This piece joins the moving bed of a desktop mill to its linear drive. We need 450 a year.

Datum: the middle of the piece in plan, y along the travel, z up from the base.
- Four rail blocks, 32 x 42 mm, at x ±120, y ±60. Their tops are at z = 39, each with four M3 threads at ±12.5, ±10.
- The ball nut's housing, 42 mm wide, y −67 to −33, also ends at z = 39. The ball screw's axis is at z = 17. It has M4 threads at x ±15, y −49 and −38.
- Two risers with 8 x 150 mm feet stand on the piece at x ±88. M4 screws come down through them at y −60, 0 and 60.
- A sleeved lead, 4.6 mm across, comes up at x 88, y 70 and should be gripped.

A fixed deck passes above, with its underside at z = 50. Bed and blank weigh 10 kg, and the cut pushes with 135 N up to 120 mm above the piece. Chips may fall on it.

The load is modest: the ball screw holds a cut along y from 47 + 120 − 17 = 150 mm below it, and 135 N × 150 mm over block rows 120 mm apart is 169 N per row. Flatness matters more, because four blocks bolt to one face. So it is milled from ground 6061 tooling plate.

The plate is 274 x 170 x 8 mm, which just covers the blocks. Its top lies at z = 47, 3 mm under the deck. An M4 head would strike there, so block and housing screws are counterbored, 3.3 and 4.3 mm deep. The risers' six M4 threads go right through, which gives 8 mm of thread.

A 130 x 70 mm opening behind the nut housing, where nothing bolts on, takes out 0.19 kg of moving mass. The lead's hole is 4.5 mm, so that it squeezes the sleeve.

CAD program (build123d, mm):

```python
"""Y carriage."""

import math
from build123d import *

ADD, CUT = Mode.ADD, Mode.SUBTRACT
RIGHT, LEFT, BACK, FRONT, UP, DOWN = (Vector(v) for v in ((1, 0, 0), (-1, 0, 0), (0, 1, 0), (0, -1, 0), (0, 0, 1), (0, 0, -1)))
SIDES = (-1, 1)
HERE = Location()
PITCH = {3: 0.5, 4: 0.7, 5: 0.8, 6: 1}
TAP_DRILL = {3: 2.5, 4: 3.3, 5: 4.2, 6: 5}
CLEARANCE = {2.5: 2.9, 2.9: 3.4, 3: 3.4, 4: 4.5, 5: 5.5, 6: 6.6}
COUNTERBORE = {3: 6.2, 4: 8, 5: 9.5, 6: 11}
PILOT = 2.3
CLINCH = {3: (4.2, 6.3, 1.5), 4: (5.4, 7.9, 2)}   # a clinch nut's hole, and its body's width and height
FOOT_H = 20
BASE_T = 12
BASE_TOP = FOOT_H + BASE_T
SCREW_Z, SEAT_Z, CARRIAGE_Z, CARRIAGE_T = 17, 23, 39, 8
DRIVE_END = 45
NUT_FLANGE = 8
NUT_HOUSING_L = 34
NUT_BOLTS = [(x * 11.3, SCREW_Z + z * 11.3) for x in SIDES for z in SIDES]  # on the nut's 32 mm circle
NUT_HALF = (NUT_FLANGE + NUT_HOUSING_L) / 2
RAIL_W = 15
RAIL_PITCH = 40
BLOCK_HOLES = [(x, y) for x in (-12.5, 12.5) for y in (-10, 10)]
NIP = 0.3                                                                # the pair of bearings in the screw's fixed support stands proud of its seat by more than its widths scatter, so that the cap clamps it
GAUGE = 38
SUPPORT_EAR = 20
SUPPORT_BOSS = 30
SUPPORT_BOLT = 19.5
FIXED_L = 18
FLOAT_L = 12
CAP_T = 4
BUFFER_T = 5
SERVO_SHAFT = 24
SERVO_HOLES = [(x, y) for x in (-15.5, 15.5) for y in (-15.5, 15.5)]
BRACKET_T = 5
PROFILE_W = 110
CHANNEL_W = 50
END_PLATE_T = 6
BED_FRONT = -238
BED_Z = 92
BED_T = 10
BOARD_D = 240
BED_TOP, BED_Y = BED_Z + BED_T, BED_FRONT + BOARD_D / 2
RISER_X = 88
RISER_PITCH = 60
Y_CARRIAGE = (274, 170)
LEAD_WAY = (RISER_X, -48)
LEAD_HOLE = 4.5


def facing(point, way, x_dir=None):
    """A place at the point whose z axis runs along the way."""
    return Location(Plane(origin=point, z_dir=way, x_dir=x_dir))


def rounds(points, d, length, way=UP, mode=ADD):
    """Cylinders that start at the points and run along the way."""
    with Locations(*(facing(p, way) for p in points)):
        Cylinder(d / 2, length, align=(Align.CENTER, Align.CENTER, Align.MIN), mode=mode)


def holes(points, d, depth, way=DOWN, lead_in=0):
    rounds(points, d, depth, way, CUT)
    if lead_in:
        with Locations(*(facing(p, way) for p in points)):
            Cone(d / 2 + lead_in, d / 2, lead_in, align=(Align.CENTER, Align.CENTER, Align.MIN), mode=CUT)


def outline(points, plane=Plane.XY):
    """A polygon; a third number rounds that corner."""
    with BuildSketch(plane) as sketch:
        Polygon(*(p[:2] for p in points), align=None)
        for x, y, radius in (p for p in points if len(p) == 3):
            fillet(sketch.vertices().sort_by_distance((x, y, 0))[0], radius)
    return sketch.sketch


def rectangle(w, h, radius=0, at=(0, 0)):
    corners = [(at[0] + x * w / 2, at[1] + y * h / 2) for x, y in ((-1, -1), (1, -1), (1, 1), (-1, 1))]
    return [(*c, radius) for c in corners] if radius else corners


def prism(points, axis, start, end, mode=ADD):
    """An outline in the other two coordinates, extruded along x, y or z."""
    plane, way = {"x": (Plane.YZ.offset(start), RIGHT), "y": (Plane.XZ.offset(-start), BACK), "z": (Plane.XY.offset(start), UP)}[axis]
    extrude(outline(points, plane), end - start, dir=way, mode=mode)


def level(points, z):
    return [(x, y, z) for x, y in points]


class Screws:
    """Like screws that point one way. Heads bear at the seats; grip is what they pass before their thread takes.
    through: the thickness of a piece that is tapped right through; clinched: that of a sheet with clinch nuts behind it.
    Short button screws clamp thin sheet and hardly stretch, so they are bought with a dry locking patch (DIN 267-28), which harms neither ABS nor acrylic."""
    kinds = {"Cap screw": "ISO4762", "Button screw": "ISO7380", "Set screw": "ISO4026", "Tapping screw": "TAPPING"}
    sets = []

    def __init__(self, kind, d, length, seats, way, grip, frames=(HERE,), on="frame", sunk=0, through=0, clinched=0):
        self.d, self.length, self.grip, self.on, self.sunk, self.through, self.clinched = d, length, grip, on, sunk, through, clinched
        size = f"{d}x{length}" if kind == "Tapping screw" else f"M{d}x{length}"
        patch = " with polyamide thread lock patch" * (kind == "Button screw" and length <= 8)
        self.kind, self.name, self.bought = kind, f"{kind} {size}", f"{self.kinds[kind]} {size}{patch}"
        self.places = [frame * facing(seat, -way) for frame in frames for seat in seats]
        before = sum(len(s.places) for s in self.sets if s.name == self.name)
        self.copies = [f"{self.name}-{before + k + 1}" for k in range(len(self.places))]
        self.sets.append(self)

    def within(self, box, at, depth):
        """The points at that depth under the heads that lie in the box, with the screws' way; both as a piece placed at `at` sees them."""
        planes = [Plane(at.inverse() * place) for place in self.places]
        inside = lambda p: all(lo - 0.15 <= v <= hi + 0.15 for lo, v, hi in zip(box.min, p, box.max))
        found = [(p.origin - p.z_dir * depth, -p.z_dir) for p in planes]
        return [(point, way) for point, way in found if inside(point)]


def cut_along(found, d, start, length):
    with Locations(*(facing(point + way * start, way) for point, way in found)):
        Cylinder(d / 2, length, align=(Align.CENTER, Align.CENTER, Align.MIN), mode=CUT)


def screw_holes(part, at=HERE, clear=(), passing=(), tap=()):
    """Holes in a piece that is placed at `at`: for screws that it seats, that only pass through it, and that it takes."""
    box = part.part.bounding_box()
    for screws in clear:
        found = screws.within(box, at, 0)
        cut_along(found, CLEARANCE[screws.d], 0, screws.grip)
        if screws.sunk:
            cut_along(found, COUNTERBORE[screws.d], -screws.sunk, screws.sunk)
    for screws in passing:
        cut_along(screws.within(box, at, screws.grip), CLEARANCE[screws.d], -screws.grip, screws.grip)
    for screws in tap:
        found, taken = screws.within(box, at, screws.grip), screws.length - screws.grip
        if screws.kind == "Tapping screw":
            cut_along(found, PILOT, 0, taken + 1)
        elif screws.clinched:
            cut_along(found, CLINCH[screws.d][0], 0, screws.clinched)
        elif screws.through:
            cut_along(found, screws.d, 0, screws.through)
        else:
            thread = math.ceil(taken + 1.5 * PITCH[screws.d])
            cut_along(found, screws.d, 0, thread)
            cut_along(found, TAP_DRILL[screws.d], 0, thread + math.ceil(3 * PITCH[screws.d]))


class Drive:
    """A linear axis: two rails, four blocks and a ball screw. Its frame lies under the middle of the carriage."""

    def __init__(self, name, frame, travel, nut, gauge, blocks, rail, fixed_to, carries, motor, floor_t=0):
        self.name, self.frame, self.travel, self.rail, self.fixed_to, self.carries = name, frame, travel, rail, fixed_to, carries
        self.fixed_y, self.float_y = nut + travel[1] + NUT_HALF + BUFFER_T, nut + travel[0] - NUT_HALF - BUFFER_T
        self.length = self.fixed_y - self.float_y
        self.fixed, self.floating, self.nut = (frame * Pos(0, y, 0) for y in (self.fixed_y, self.float_y, nut - NUT_HALF + NUT_FLANGE))
        self.screw = self.on_screw(0)
        self.rails = [frame * Pos(s * gauge, sum(travel) / 2, SEAT_Z) for s in SIDES]
        self.blocks = [frame * Pos(s * gauge, e * blocks, SEAT_Z) for s in SIDES for e in SIDES]
        count = int((rail - 12) // RAIL_PITCH)
        self.rail_holes = [RAIL_PITCH * (k - count / 2) for k in range(count + 1)]
        self.motor = self.fixed * motor
        self.along, self.up, self.across = Plane(frame).y_dir, Plane(frame).z_dir, Plane(frame).x_dir
        top = CARRIAGE_Z + CARRIAGE_T
        self.rail_screws = Screws("Cap screw", 3, 12, [(0, y, 5.5) for y in self.rail_holes], DOWN, 5.5, self.rails, fixed_to, through=10 * bool(floor_t))
        self.block_screws = Screws("Cap screw", 3, 8, level(BLOCK_HOLES, top - SEAT_Z - 3.3), DOWN, CARRIAGE_T - 3.3, self.blocks, carries, sunk=3.3)
        self.housing_screws = Screws("Cap screw", 4, 10, level([(x, y) for x in (-15, 15) for y in (18, 29)], top - 4.3), DOWN, CARRIAGE_T - 4.3, [self.nut], carries, sunk=4.3)
        self.nut_screws = Screws("Cap screw", 4, 16, [(x, -NUT_FLANGE, z) for x, z in NUT_BOLTS], BACK, NUT_FLANGE, [self.nut], carries)
        ears = [self.fixed * Pos(0, FIXED_L / 2, 0), self.floating * Pos(0, -FLOAT_L / 2, 0)]
        self.support_screws = Screws("Cap screw", 4, 25, [(s * SUPPORT_BOLT, 0, SUPPORT_EAR) for s in SIDES], DOWN, SUPPORT_EAR, ears, fixed_to, through=floor_t)
        self.cap_screws = Screws("Cap screw", 3, 8, [(x, FIXED_L + CAP_T, SCREW_Z + z) for x in (-11, 11) for z in (-11, 11)], FRONT, CAP_T + NIP, [self.fixed], fixed_to)
        self.sensor = self.fixed * Pos(11, 4, SCREW_Z + SUPPORT_BOSS / 2)
        self.sensor_screw = Screws("Cap screw", 3, 8, [(0, 0, 2.5)], DOWN, 2.5, [self.sensor], fixed_to)
        wall = END_PLATE_T if name == "Z" else BRACKET_T
        self.motor_screws = Screws("Cap screw", 3, 10, level(SERVO_HOLES, wall), DOWN, wall, [self.motor], fixed_to)

    def on_screw(self, y):
        """A place on the screw's axis, y beyond the inner face of the fixed support."""
        return self.fixed * facing((0, y, SCREW_Z), BACK, UP)


Y = Drive("Y", Pos(0, BED_Y, BASE_TOP), (-1, 243), -54, 120, 60, 420, "frame", "bed", facing((0, DRIVE_END + 2 + SERVO_SHAFT, SCREW_Z), FRONT, UP))
RISER_Z = BASE_TOP + CARRIAGE_Z + CARRIAGE_T
RISERS = [Pos(s * RISER_X, BED_Y, RISER_Z) for s in SIDES]
BED_SCREWS = Screws("Cap screw", 4, 25, [(0, k * RISER_PITCH, BED_TOP - 4.3 - RISER_Z) for k in (-1, 0, 1)], DOWN, BED_TOP - 4.3 - RISER_Z, RISERS, "bed", sunk=4.3, through=CARRIAGE_T)
DATUM_X = GAUGE + RAIL_W / 2


def seats():
    """The flats that are milled together on the extrusions of the other two axes, each from edge to edge; an open edge is overrun. This plate doesn't use them."""
    inner = CHANNEL_W / 2
    return [(name, (a, 0, z), (b, 0, z)) for name, a, b, z in (("master rail's seat and shoulder", inner - 2, DATUM_X, SEAT_Z), ("second rail's seat", -PROFILE_W / 2 - 2, 2 - inner, SEAT_Z),
                                                              ("screw's floor", -inner, inner, 0))]


with BuildPart() as part:
    prism(rectangle(*Y_CARRIAGE, 6), "z", CARRIAGE_Z, CARRIAGE_Z + CARRIAGE_T)
    prism(rectangle(130, 70, 12, (0, 30)), "z", CARRIAGE_Z, CARRIAGE_Z + CARRIAGE_T, CUT)
    holes([(LEAD_WAY[0], LEAD_WAY[1] - BED_Y, CARRIAGE_Z)], LEAD_HOLE, CARRIAGE_T, UP)
    screw_holes(part, Y.frame, clear=[Y.block_screws, Y.housing_screws], tap=[BED_SCREWS])

result = part.part
```
